Design the tread of a friction wheel that is swung against a steel flywheel to drive a knife sharpener for about 1.2 s at a time. The flywheel has a radius of 31 mm and turns at 3,000 rpm, and its rim may carry a film of oil. The wheel's axis stands 56 mm from the flywheel's when driving and 58.1 mm when released. On release the tread must also press on a fixed rib, 25.5 mm from the wheel's axis, to brake the gears. The drive needs about 2.7 N at the rim. The tread sits on an aluminium hub 26 mm in diameter and 8 mm wide. The yearly need is 3,000.

Nothing adjusts the pressure, so the tread's own give must set it. A radius of 26 mm is squeezed by 31 + 26 − 56 = 1 mm when driving, clears the flywheel by 1.1 mm when released, and presses 0.5 mm into the brake rib.

The material is nitrile rubber of 50 Shore A, which stands the oil. The 13 mm of rubber between hub and rim keeps the force soft over the squeeze. It is estimated at 14 N, so the drive needs a friction coefficient of 2.7 / 14 = 0.19. That is still to be tested.

The ring is compression moulded straight onto the hub and bonded, so it can't creep round. The mould parts beside the tread, which keeps flash off the running face. The outer corners are rounded to 1 mm.

The model, in CadQuery:

```python
"""Tyre."""

import cadquery as cq

TYRE_R = 26
WHEEL_X = -49  # the wheel's rear face; z runs along its axis, from the pivot about which the wheel is swung
HUB_R = 13

result = (
    cq.Workplane("XY", origin=(0, 0, WHEEL_X))
    .circle(TYRE_R)
    .extrude(8)
    .edges("%CIRCLE")
    .fillet(1)
    .faces(">Z")
    .workplane()
    .hole(2 * HUB_R)
)
```
